The upper surface of a drone's left wing, bonded over ribs and a rigid foam core that is poured in afterwards. Coordinates are x forward, y outboard and z up from the chord plane, in mm.
- It meets the body at y = 195 and the winglet at y = 1004.
- Inner face at the root: nose x = 315, crest 32 high at x = 190, tail x = -153. At the tip: nose -110, crest 13.5 high at -164, tail -312. The leading edge is straight; the trailing edge curves into the root inboard of y = 498.
- It joins the lower skin edge to edge at z = 0. Inside the leading edge a glass tape laps both skins by 12 mm.
- The foam leaves out the bay over the motor boom, between two ribs from y = 446 to 494. A spar with carbon caps of 8 x 1 runs under the crest.
- An elevon hangs on a cloth hinge just under this skin. The hinge line runs from x = -135.5 at y = 498 to x = -265 at y = 1004.
- Flight at 3 g loads the wing with about 300 Pa on average.
- Sun, light rain, painted finish. 150 a year.

With foam behind it the skin needn't resist buckling alone. Only over the boom must it, between ribs 48 mm apart. Held at both, it buckles at a strain of about 3.8 x (0.45 / 48)² = 0.033%. At 3 g about 11 N m puts 35 MPa in the spar's caps, a strain of 0.027%, so while it is cool the skin holds there with little to spare. In the sun it doesn't. Painted grey, it may get 30 K warmer than when it was bonded, and ASA then wants to grow by 9.5e-5 x 30 = 0.29%, while the carbon caps keep the ribs where they are. The skin ripples by a millimetre or more. So a 5 mm sheet of PVC foam of 60 kg/m³ must be bonded under it between these two ribs, ahead of the spar and behind it. For some 4 g that makes it over a hundred times as stiff in bending, and the skin then buckles only at about 0.8%, even if hinged at the ribs. It has to give a true surface, weather well and stay light. ASA sheet does that, and vacuum forming gives the whole double curve in one heating, where a laminate would need a lay-up and a cure for each piece.

The wall is 0.45 mm. Over about 0.24 m² that weighs roughly 0.12 kg. The price is a skin that dents and flexes until the core is in. The closed wing is therefore bolted into a female cradle while the foam rises, or the skin would bulge.

The shape is an open half shell that ends at the chord plane, so it lifts straight off its former. A router then trims it. At the root it stops 0.3 mm short of the seam, so that skins don't touch before the ribs do. Along the elevon it ends 0.4 mm ahead of the hinge line, which leaves the cloth free to bend. The inner corner of that cut is rounded to 1.5 mm, so a crack is less likely to start there.

The model, in FreeCAD:

```python
"""Left upper skin."""

import math

import FreeCAD as App
import Part
from FreeCAD import Vector

GLUE = 0.1  # bond line
SEAM_Y, TIP_Y = 195, 1004
# y, nose, tail, crest, height, fullness, tail height and tail slope of the back
BODY_LINES = [
    (0, 558, -278, 373, 111, -0.14, 44, 1.2),
    (30, 547, -262, 373, 104.5, -0.14, 30, 1.2),
    (55, 517, -231, 363, 87, -0.13, 9, 1.1),
    (75, 468, -206, 334, 62, -0.1, 2.8, 0.9),
    (95, 403, -187, 283, 43.5, -0.05, 1.2, 0.6),
    (120, 362, -172, 234, 35, -0.01, 0.7, 0.3),
    (155, 337, -160, 208, 33, 0, 0.5, 0.2),
]
ROOT_LINE = (SEAM_Y, 315, -105, 190, 32, 0, 0.5, 0.2)
TIP_LINE = (TIP_Y, -110, -312, -164, 13.5, 0, 0.5, 0.05)
ROOT_FILLET = 48  # the trailing edge curves back by this much from the elevon to the seam
WING_WALL = 0.45
SEAM_GAP = 0.6
WING_STATIONS = tuple(range(180, 1021, 40))
ELEVON_Y = 498
ELEVON_CHORD = 47
HINGE_GAP = 0.4
HINGE_SWEEP = math.degrees(math.atan2(ROOT_LINE[2] - TIP_LINE[2], TIP_Y - SEAM_Y))
HINGE_LENGTH = (TIP_Y - ELEVON_Y) / math.cos(math.radians(HINGE_SWEEP))


def wing_line(y):
    """The wing's section: straight from root to tip, but for the fillet of the trailing edge."""
    line = [a + (b - a) * (y - SEAM_Y) / (TIP_Y - SEAM_Y) for a, b in zip(ROOT_LINE, TIP_LINE)]
    line[2] -= ROOT_FILLET * (max(ELEVON_Y - y, 0) / (ELEVON_Y - SEAM_Y)) ** 2
    return line


def body_batten():
    """The body's rows and their slopes on a batten that is level at the centreline and runs into the wing."""
    rows = [*BODY_LINES, wing_line(SEAM_Y)]
    slopes = [[1] + [0] * 7 for _ in BODY_LINES] + [[b - a for a, b in zip(wing_line(SEAM_Y - 0.5), wing_line(SEAM_Y + 0.5))]]
    for _ in range(30):
        for i in range(1, len(rows) - 1):
            p, q = rows[i][0] - rows[i - 1][0], rows[i + 1][0] - rows[i][0]
            slopes[i] = [(3 * (q * (b - a) / p + p * (c - b) / q) - q * m - p * n) / (2 * (p + q)) for a, b, c, m, n in zip(*rows[i - 1 : i + 2], slopes[i - 1], slopes[i + 1])]
    return rows, slopes


def line_at(y):
    if y >= SEAM_Y:
        return wing_line(y)
    rows, slopes = body_batten()
    i = sum(row[0] <= y for row in rows) - 1
    step = rows[i + 1][0] - rows[i][0]
    t = (y - rows[i][0]) / step
    return [(1 + 2 * t) * (1 - t) ** 2 * a + t * t * (3 - 2 * t) * b + step * t * (1 - t) * ((1 - t) * m - t * n) for a, b, m, n in zip(rows[i], rows[i + 1], slopes[i], slopes[i + 1])]


def rise(x, nose, tail, crest, height, full, end, slope):
    """Height of a half section: an elliptic nose, a reflexed run aft, and a rounded trailing edge."""
    if x > crest:
        s = min((x - crest) / (nose - crest), 1)
        return height * math.sqrt(1 - s * s) * (1 + full * s * s)
    run, edge = (crest - x) / (crest - tail), min(max((x - tail) / (end + 1), 0), 1)
    return (end + (height - end) * (1 - (3 - slope) * run**2 + (2 - slope) * run**3)) * math.sqrt(edge * (2 - edge))


def skin_point(y, t):
    """A point of the inner face: t runs from 0 at the nose to 1, and on to 2 round the trailing edge."""
    half = line_at(y)[1:]
    nose, tail, edge = half[0], half[1], half[5] + 1
    x = tail + edge + (nose - tail - edge) * math.cos(t * math.pi / 2) if t <= 1 else tail + edge * (1 - math.sin((t - 1) * math.pi / 2))
    return Vector(x, y, GLUE + rise(x, *half))


def skin_normal(y, t):
    along = skin_point(y, min(t + 0.001, 2 if t > 1 else 1)) - skin_point(y, max(t - 0.001, 0))
    across = skin_point(y + 0.1, t) - skin_point(y - 0.1, t)
    normal = across.cross(along)
    normal.normalize()
    if not 0 < t < 2:
        normal.z = 0
        normal.normalize()
    return normal


def curve(points):
    spline = Part.BSplineCurve()
    spline.interpolate(Points=points, Parameters=[float(k) for k in range(len(points))])
    return spline


def skin_curves(y, out, flat):
    """The long curve and the trailing edge of one section; the end sections of a loft stay flat."""
    def point(t):
        p = skin_point(y, t) + skin_normal(y, t) * out
        return Vector(p.x, y, p.z) if flat else p

    return curve([point(k / 20) for k in range(21)]), curve([point(1 + k / 4) for k in range(5)])


def skin(stations, wall):
    """A half shell of even wall, lofted through the sections at these y."""
    sections = []
    for y in stations:
        inner, outer = (skin_curves(y, out, y in (stations[0], stations[-1])) for out in (0, wall))
        outline = [
            *inner,
            Part.LineSegment(inner[1].EndPoint, outer[1].EndPoint),
            *outer[::-1],
            Part.LineSegment(outer[0].StartPoint, inner[0].StartPoint),
        ]
        sections.append(Part.Wire([c.toShape() for c in outline]))
    return Part.makeLoft(sections, True, False, False, 8)


HINGE = App.Placement(Vector(line_at(ELEVON_Y)[2] + ELEVON_CHORD, ELEVON_Y, 0), App.Rotation(Vector(0, 0, 1), HINGE_SWEEP))  # y runs along the left elevon's hinge


def elevon_cut():
    """What is cut from the skins behind the hinge."""
    slant = math.tan(math.radians(HINGE_SWEEP))
    corners = [HINGE.multVec(Vector(x, y - x * slant, -100)) for x, y in ((HINGE_GAP, 0), (HINGE_GAP, HINGE_LENGTH + 10), (-70, HINGE_LENGTH + 10), (-70, 0))]
    block = Part.Face(Part.makePolygon(corners + corners[:1])).extrude(Vector(0, 0, 200))
    front = max(block.Edges, key=lambda e: e.CenterOfMass.x)
    return block.makeFillet(1.5, [front])


def wing_skin():
    span = Part.makeBox(1000, TIP_Y - GLUE - SEAM_Y - SEAM_GAP / 2, 200, Vector(-500, SEAM_Y + SEAM_GAP / 2, -100))
    return skin(WING_STATIONS, WING_WALL).common(span).cut(elevon_cut())


result = wing_skin()
Part.show(result)
```
